Back plate of a breaker's spring mechanism, 1,500 a year; with a front plate 58 mm away it carries the mechanism's own shafts. From the camshaft's axis (bearing 26 mm outside), seen from the front, it holds the main shaft's bush (28 mm) at (−66,55), the half-shaft's bearing (14 mm) at (−85.8,−97.9), a claw pivot (12 mm) at (−85.8,−12.9) loaded with 2.5 kN, a spring post (16 mm) at (200,80), and lever pivots (10 mm) at (137,40), (−29,−69), (107,−98), (167,−64.5) and (5,90), besides six stop pins, five spring anchors and three releases. M8 pillars stand at (27,87), (204,−18), (204,−150) and (−65,−135), M8 box bolts at (−127,88), (107,79), (201,14) and (−131,33); a 20 mm tube passes at (81,72), an 8 mm finger slides from (37,66) to (43,66), and the box leaves −144 to 219 mm across and −167 to 141 mm in height.

Most of this plate's work is to hold centres true to each other and to the front plate, or the shafts between them would bind. It is laser-cut from 7.94 mm mild steel. Its seats are then bored and reamed in one set-up from the camshaft's bore, as are those of the front plate.

- **Thickness:** even if the claw's whole 2.5 kN fell on this plate, 12 × 7.94 mm would see 26 MPa. The stop pins, which stand out from one side, get nearly 8 mm of grip.
- **Press fits:** seats for bearings, bush and stop pins are reamed 0.03 mm under size.
- **Place in the box:** the bush centres the plate on the main shaft. The 9 mm holes for the M8 box bolts leave 0.5 mm all round, so the bolts don't fight it.
- **Passages:** a 22 mm hole for the tube, and a slot of 17.3 × 8.3 mm for the finger.
- **Outline:** a plain rectangle of 356 × 265 mm, which clears the box by at least 3 mm.

CAD program (CadQuery, mm):

```python
"""Rear plate. Its bush centres it on the main shaft, and takes the thrust of cam and claw.

Seen from the front, with x to the right and y up. The camshaft's axis lies at (3, 418), and the front face at z = 7.94.
"""

import cadquery as cq
from math import asin, atan2, copysign, cos, degrees, dist, radians, sin, sqrt

T3 = 3.04
T8 = 7.94
TIGHT = 0.03  # holes for pressed pins and bearings are reamed so much under size
WIRE_TUBE = (84, 490)
MAIN, MAIN_D, SWING, OVERTRAVEL = (-63, 473), 25, 40, 1
LOCK_STROKE = 6
FINGER = (40, 484)
FINGER_D = 8
BOX_BOLTS = [(-124, 506), (110, 497), (204, 432), (-128, 451)]
PLATE_FOOT, PLATE_TOP, PLATE_RIGHT = 254, 519, 218
PILLARS = [(30, 505), (207, 400), (207, 268), (-62, 283)]
PIVOT_SPIGOT = 10
STOP_D = 8
LEVER_STOP_D = 16
LEVER_ARM_W = 24
LATCH_SPIGOT = 12
MAIN_BUSH = (28, MAIN_D, 10)
HK1010 = (10, 14, 10)
HK2010 = (20, 26, 10)
CAMSHAFT = (3, 418)
SPRING_POST = (203, 498)
EYE_PIN_D = 16
CLOSE_PIVOT_X = 140
CLOSE_SWING = 8
PROP_ARM = 40
CLOSE_LOCK = (8, 508)
TEETH = 24
TOOTH_TIP = 55
TOOTH_ROOT = 47.5
TOOTH_LAND = 1.5
UNDERCUT = 1.6
NOSE_R, NOSE_SEAT = 1.8, (50.5, 1.2)  # a pawl's nose in a gullet: radius, degrees behind the tooth's tip
MOTOR_TOOTH = 281
STOPS_SHORT = 2
HOLD_PIVOT = (-26, 349)
CHARGER = (110, 320)
TAIL_ARM = 30
TAIL_ANGLE = -26
MODULE = 1.5
PINION_TEETH = 17
GEAR_TEETH = 41
MOTOR = (170, 310)
ECCENTRIC_E = 10
LATCH_ARM, LATCH_ANGLE = 50, 225  # the main lever's second roller, breaker closed
CLAW_ROLLER = (12, 34)
CLAW_SWING = 18
CLAW_TAIL = 85
HALF_D = 12
PADDLE_SEAT = 7.8
COIL_H = 48
COIL_W = 35
TRIP_COIL_Z, TRIP_COILS = 302, (-23, 13, 58)  # shunt trip, then two overcurrent releases
YOKE_EAR = (9.5, 18)
TRIP_PULL_X = -127
PULL_HEAD = (18, 3)
PAWL_SPAN, RETURN_SPAN = 50, 62  # between the pins of the small springs
ANCHOR_D = 5


def polar(r, angle, about=(0, 0)):
    return about[0] + r * cos(radians(angle)), about[1] + r * sin(radians(angle))


def heading(a, b):
    return degrees(atan2(b[1] - a[1], b[0] - a[0]))


def seen_from(origin, point, turn=0):
    """A point in the coordinates of a pivot, turned about it."""
    return polar(dist(origin, point), heading(origin, point) + turn)


def swung(point, angle, about):
    return polar(dist(about, point), heading(about, point) + angle, about)


def shifted(points, by):
    return [(u + by[0], v + by[1]) for u, v in points]


def tooth_back(angle):
    """Foot and crest of the slope that leads up to the ratchet's tooth at this angle."""
    return polar(TOOTH_ROOT, angle - TOOTH_PITCH - UNDERCUT), polar(TOOTH_TIP, angle - TOOTH_LAND)


def seated(angle):
    """The middle of a pawl's nose that bears on the tooth at this angle."""
    return polar(NOSE_SEAT[0], angle + NOSE_SEAT[1], CAMSHAFT)


def riding(pivot, reach, angle):
    """The heading of a pawl whose nose lies on the back of the tooth at this angle."""
    foot, crest = shifted(tooth_back(angle), CAMSHAFT)
    course = heading(foot, crest)
    along, aside = seen_from(polar(NOSE_R + 0.02, course - 90, foot), pivot, -course)
    return course + heading((copysign(sqrt(reach**2 - aside**2), along), aside), (0, 0))


LATCHED = polar(LATCH_ARM, LATCH_ANGLE, MAIN)
OPEN_STOP, SHUT_STOP = (
    polar((LEVER_ARM_W + LEVER_STOP_D) / 2, angle + side, polar(36, angle, MAIN))
    for angle, side in ((LATCH_ANGLE - SWING, -90), (SWING / 2 + OVERTRAVEL, 90))
)
TRIP_PIVOT = polar(CLAW_ROLLER[0], LATCH_ANGLE, polar(CLAW_ROLLER[1], LATCH_ANGLE + 90, LATCHED))  # beside the line of the latched force, which opens the claw
HALF_SHAFT = polar(CLAW_TAIL, 270, TRIP_PIVOT)
CLAW_EDGE = 270 - degrees(asin(HALF_D / 2 / CLAW_TAIL)) + CLAW_SWING
TRIP_STOP = polar(STOP_D / 2, CLAW_EDGE + 90, polar(55, CLAW_EDGE, TRIP_PIVOT))
TRIP_SPRING_PIN = polar(18.5, 175, TRIP_PIVOT)
TRIP_HEAD_Z = HALF_SHAFT[1] - PADDLE_SEAT + 0.5
CLOSE_PIVOT = (CLOSE_PIVOT_X, CAMSHAFT[1] + PROP_ARM)
CLOSE_SPRING_PIN = polar(38, 0, CLOSE_PIVOT)
CLOSE_STOP = (CLOSE_PIVOT[0] - 22, CLOSE_PIVOT[1] - 10)
LIFT_STOP = swung((CLOSE_PIVOT[0] - 80, CLOSE_PIVOT[1] + 10), -CLOSE_SWING, CLOSE_PIVOT)
CLOSE_LOCK_PEG = polar(20, 135, CLOSE_LOCK)
TOOTH_PITCH = 360 / TEETH
RETURN_PIN = polar(TAIL_ARM, TAIL_ANGLE, CHARGER)
GEAR = polar(MODULE * (PINION_TEETH + GEAR_TEETH) / 2, 90, MOTOR)
PUSHED_TO = seated(MOTOR_TOOTH + STOPS_SHORT)
MOTOR_PAWL_L, MOTOR_PAWL_EYE = dist(GEAR, PUSHED_TO) - ECCENTRIC_E, polar(ECCENTRIC_E, 0, GEAR)
MOTOR_PAWL_ANGLE = riding(MOTOR_PAWL_EYE, MOTOR_PAWL_L, MOTOR_TOOTH + 2 * TOOTH_PITCH)
MOTOR_PAWL_PIN = polar(58, MOTOR_PAWL_ANGLE, MOTOR_PAWL_EYE)

PIVOTS = [CLOSE_PIVOT, HOLD_PIVOT, CHARGER, GEAR, CLOSE_LOCK]
FRAME_ANCHORS = [
    polar(PAWL_SPAN, 246, TRIP_SPRING_PIN),
    polar(PAWL_SPAN, 115, CLOSE_SPRING_PIN),
    polar(PAWL_SPAN, 193, CLOSE_LOCK_PEG),
    polar(RETURN_SPAN, 224, RETURN_PIN),
    polar(RETURN_SPAN, 70, MOTOR_PAWL_PIN),
]
ROD_STOP = (TRIP_PULL_X, TRIP_HEAD_Z + PULL_HEAD[1] + STOP_D / 2)
YOKES = [
    (TRIP_COILS[0], TRIP_COIL_Z, 1),
    (TRIP_COILS[1], TRIP_COIL_Z - COIL_H, -1),
    (TRIP_COILS[2], TRIP_COIL_Z, 1),
]  # one is turned over, so that two ears share a gap
YOKE_R = 2.5
EAR_Z = YOKE_R + T3 + YOKE_EAR[1] / 2 - COIL_H
EAR_SCREWS = [(-COIL_W / 2 - 5, EAR_Z + s * 4.5) for s in (-1, 1)]
YOKE_HOLES = [(x + way * u, z + way * v) for x, z, way in YOKES for u, v in EAR_SCREWS]


def shared_holes(plate):
    """What both plates of the mechanism have, bored as a pair."""
    return (
        plate
        .pushPoints([CAMSHAFT]).hole(HK2010[1] - TIGHT)
        .pushPoints([HALF_SHAFT]).hole(HK1010[1] - TIGHT)
        .pushPoints([SPRING_POST]).hole(EYE_PIN_D)
        .pushPoints([TRIP_PIVOT]).hole(LATCH_SPIGOT)
        .pushPoints(PIVOTS).hole(PIVOT_SPIGOT)
        .pushPoints(PILLARS).hole(8.5)
    )


plate = (
    cq.Workplane("XY", origin=(-138, PLATE_FOOT, 0))
    .box(PLATE_RIGHT + 138, PLATE_TOP - PLATE_FOOT, T8, centered=False)
    .edges("|Z").fillet(8)
    .faces(">Z").workplane(origin=(0, 0, 0))
)
plate = (
    shared_holes(plate)
    .pushPoints([MAIN]).hole(MAIN_BUSH[0] - TIGHT)
    .pushPoints([WIRE_TUBE]).hole(22)
    .pushPoints([polar(LOCK_STROKE / 2, 0, FINGER)])
    .slot2D(LOCK_STROKE + 3 + FINGER_D + 0.3, FINGER_D + 0.3).cutThruAll()
    .pushPoints([OPEN_STOP, SHUT_STOP]).hole(LEVER_STOP_D - TIGHT)
    .pushPoints(BOX_BOLTS).hole(9)
    .pushPoints([TRIP_STOP, CLOSE_STOP, LIFT_STOP, ROD_STOP]).hole(STOP_D - TIGHT)
    .pushPoints(FRAME_ANCHORS).hole(ANCHOR_D)
    .pushPoints(YOKE_HOLES).hole(4)  # tapped M4
)

result = plate
```
